The power tether of a flying stretcher starts at a backpack, and a jerk on it must not reach the plug. A snap hook of 5 mm wire on the tether clips into this part, at the top of the face that lies on the rescuer's back, and can pull with 500 N toward the pack's front. The face is flat up to 431 mm above the pack's base and curves away above that. Behind it an aluminium plate has M4 threads at 418 mm, 12 mm to each side of the centre line, and at 347 mm on the line. The eye belongs at 464 mm, where the hook swings free of the case. Shoulder-strap clamps begin 48 mm from the centre line. Skin, sweat and rain touch it; 100 a year.

It lies between a person and a load, so it has to be flat, smooth and strong: a 5 mm plate of 6061, laser-cut, with its screws countersunk flush. Tumbling takes the edges off and anodising keeps sweat from attacking it.

The pull bends the free end over the edge of the flat. From there to the bridge above the eye is 43 mm, so 500 N makes 21.5 N m. The plate is widest, 44 mm, at 420 mm and still 38.5 wide at the edge, which gives about 134 MPa, half of what 6061 bears. It tapers to round ends 22 mm wide at the eye and at the lower screw, where the bending fades.

That lower screw helps to stop the plate from tipping. It is 84 mm from the edge, so even alone it would hold with about 255 N. The 10 mm eye passes the hook's wire with room to turn.

The model, in OpenSCAD:

```openscad
// Tether anchor. From its outer face, z = 0, toward the pack. A snatch of 500 N gives it 135 MPa.

$fn = 96;
eps = 0.01;

CLEAR_M4 = 4.5;
SUNK_M4 = 9;  // the countersink for ISO 10642
ANCHOR_T = 5;
ANCHOR_W = 44;
ANCHOR_WIDEST = 420;
ANCHOR_END_D = 22;
ANCHOR_EYE = [10, 464];  // diameter, height
ANCHOR_SCREWS = [[-12, 418], [12, 418], [0, 347]];


// Cuts a hole upward from z = 0.
module drill(d, depth) {
    translate([0, 0, -eps])
        cylinder(d = d, h = depth + eps);
}

module countersunk(d, depth) {
    sink = (SUNK_M4 - d) / 2;
    drill(d, depth);
    translate([0, 0, -eps])
        cylinder(r1 = SUNK_M4 / 2 + eps, r2 = d / 2, h = sink + eps);
}

// x is measured from the centre line, y upward from the pack's base.
module anchor_outline() {
    low = ANCHOR_SCREWS[2][1];
    high = ANCHOR_EYE[1];
    end = ANCHOR_END_D / 2;

    polygon([
        [end, low], [ANCHOR_W / 2, ANCHOR_WIDEST], [end, high],
        [-end, high], [-ANCHOR_W / 2, ANCHOR_WIDEST], [-end, low]
    ]);
    for (y = [low, high])
        translate([0, y])
            circle(r = end);
}

module anchor() {
    difference() {
        linear_extrude(height = ANCHOR_T)
            anchor_outline();
        for (at = ANCHOR_SCREWS)
            translate(at)
                countersunk(CLEAR_M4, ANCHOR_T + 3);
        translate([0, ANCHOR_EYE[1]])
            drill(ANCHOR_EYE[0], ANCHOR_T + 5);
    }
}

anchor();
```
